- Two metal leaves of a prosthetic foot part company near the ankle. This piece fills the notch between them, keeps grit out and damps the heel leaf.
- Datum: sole level, under the ankle axis; x runs backward, z up.
- Upper neighbour: the underside of the front leaf, an arc of 65 mm radius about x -48, z 95. It is at least 50 mm wide.
- Lower neighbour: the top of the heel leaf, 40 mm wide. It is an arc of 60 mm radius about x -20, z -27, as far as x -12.6; behind that it falls straight at 7°.
- The leaves touch at x -33.
- 1,470 N on the heel closes the notch by only about 0.2 mm at x -2, at each step: 0.12 mm as the heel leaf bends, and 0.07 mm as the front leaf does. The same load on the toe then opens it there by at least 0.1 mm.
- Sweat and damp. 1,500 a year.

Closing by 0.2 mm and opening by 0.1 mm or more, the notch asks for damping and a good fit, not for load capacity. Natural rubber does that, but it follows both leaves without rattling only if it is bonded to both.

The piece runs from x -19 to x -2. At the front it is still 3.6 mm thick, so there is no feather edge to tear; at the back it is about 17.6 mm. Its upper and lower faces copy the two leaves.

It is 30 mm wide, which keeps it 5 mm inside each edge of the heel leaf. The section is the same across the whole width, so it is pressed in a simple pocket under a flat lid, with no undercut. It is bonded to both leaves. On the heel leaf only, it would part from the front leaf at each toe load, by at least 0.1 mm at x -2, and could tap and let grit in. Bonded to both, the rubber stretches by only a few percent. No room is drawn for the glue, as the rubber gives way to two thin films. To change a leaf, the wedge must be cut through and renewed.

The wedge alone would let grit in at the sides: from x -33 to x -19 it leaves the notch open there, 14 mm long and up to 3.6 mm high. So that part is filled with flexible sealant, over the heel leaf's whole 40 mm, just before the wedge is pushed in. The sealant is a two-part one, as the damp air that cures the one-part kind hardly reaches the middle.

CAD program (build123d, mm):

```python
"""Heel wedge."""

import math
from build123d import *

def tan(degrees):
    return math.tan(math.radians(degrees))


LEAD = 0.5  # extra overrun, past a leaf's first end, of the outline that trims its sides
BOND = 0.1  # overrun of that outline past the leaf's ends; the wedge itself has no allowance for glue
FORGE_DRAFT = 3
ANKLE_Z = 136  # upper end of the front leaf (KEEL), above the sole
FOOT_TOP = 82
SHANK_X = 2
SHANK_R = 4  # chamfer on the front leaf's upper end, well clear of the wedge
KEEL_PATH = [41, (65, 77), 94, (80, 13), 12]  # along its back: straights, and bends by radius and angle
KEEL_T, KEEL_W = [15, 15, 13, 7, 6, 6], [32, 50, 52, 56, 56, 56]
HEEL_LAP = 44
HEEL_PATH, HEEL_T, HEEL_W = [HEEL_LAP, (60, 20), 48], [8.5, 12, 10.5, 6], [36, 40, 40, 38]
LEAF_R = 14  # corners of both leaves
WEDGE_W, WEDGE_FROM, WEDGE_TO = 30, -19, -2  # bonded to both leaves; sealant fills the notch in front of it
CUT = Mode.SUBTRACT


def leaf_stations(start, path):
    """A frame on the back of a leaf at each end of its straights and bends: x along it, z out of it."""
    stations = [start]
    for step in path:
        if isinstance(step, tuple):
            stations.append(stations[-1] * Pos(0, 0, -step[0]) * Rot(0, step[1], 0) * Pos(0, 0, step[0]))
        else:
            stations.append(stations[-1] * Pos(step, 0, 0))
    return stations


def leaf_line(stations, path, depths):
    """The line that runs so deep under a leaf's back, from the side."""
    points = [Plane.XZ.to_local_coords((station * Pos(0, 0, -depth)).position) for station, depth in zip(stations, depths)]
    with BuildLine(mode=Mode.PRIVATE) as line:
        for a, b, step, depth in zip(points, points[1:], path, depths):
            if isinstance(step, tuple):
                RadiusArc(a, b, step[0] - depth)
            else:
                Line(a, b)
    return line.wire()


def leaf_die(stations, path):
    """A plane through the leaf's tip, square to the press's stroke."""
    return stations[-1] * Rot(0, -sum(angle for _, angle in path[1::2]) / 2, 0)


def leaf(stations, path, thicknesses, widths):
    """A forged strip that tapers as its bending moment does. It is parted on its back, and its sides have draft."""
    die, height = leaf_die(stations, path), 1.5 * max(widths)
    places = [(die.inverse() * station).position for station in stations]
    edge = [(place.X, width / 2 + (height - place.Z) * tan(FORGE_DRAFT)) for place, width in zip(places, widths)]
    beyond = height * tan(FORGE_DRAFT) + BOND
    edge = [(edge[0][0] - beyond - LEAD, edge[0][1]), *edge[1:3], (beyond, edge[-1][1])]
    with BuildPart() as strip:
        with BuildSketch(Plane.XZ):
            with BuildLine():
                back, face = leaf_line(stations, path, [0] * len(stations)), leaf_line(stations, path, thicknesses)
                add([back, face])
                Line(back @ 0, face @ 0)
                Line(back @ 1, face @ 1)
            make_face()
        extrude(amount=max(widths), both=True)
        with BuildSketch(die * Pos(0, 0, height)) as plan:
            Polygon(*[(x, -y) for x, y in edge], *edge[::-1], align=None)
            fillet(plan.vertices().group_by(Axis.X)[-1], LEAF_R)
        extrude(amount=-height - 2 * max(thicknesses), taper=FORGE_DRAFT, mode=Mode.INTERSECT)
    return strip.part


KEEL = leaf_stations(Pos(SHANK_X + KEEL_T[0], 0, ANKLE_Z) * Rot(0, 90, 0), KEEL_PATH)
HEEL = leaf_stations(KEEL[2] * Pos(HEEL_LAP, 0) * Rot(0, 180, 0), HEEL_PATH)


def keel_leaf():
    with BuildPart() as keel:
        add(leaf(KEEL, KEEL_PATH, KEEL_T, KEEL_W))
        chamfer(keel.edges().sort_by_distance((SHANK_X, 0, ANKLE_Z))[0], SHANK_R)
    return keel.part


def heel_leaf():
    return leaf(HEEL, HEEL_PATH, HEEL_T, HEEL_W)


with BuildPart() as wedge:
    with BuildSketch(Plane.XZ):
        with Locations(((WEDGE_FROM + WEDGE_TO) / 2, FOOT_TOP / 2)):
            Rectangle(WEDGE_TO - WEDGE_FROM, FOOT_TOP)
    extrude(amount=WEDGE_W / 2, both=True)
    add([keel_leaf(), heel_leaf()], mode=CUT)

result = wedge.solids().sort_by(Axis.Z)[1]  # what lies between the leaves
```
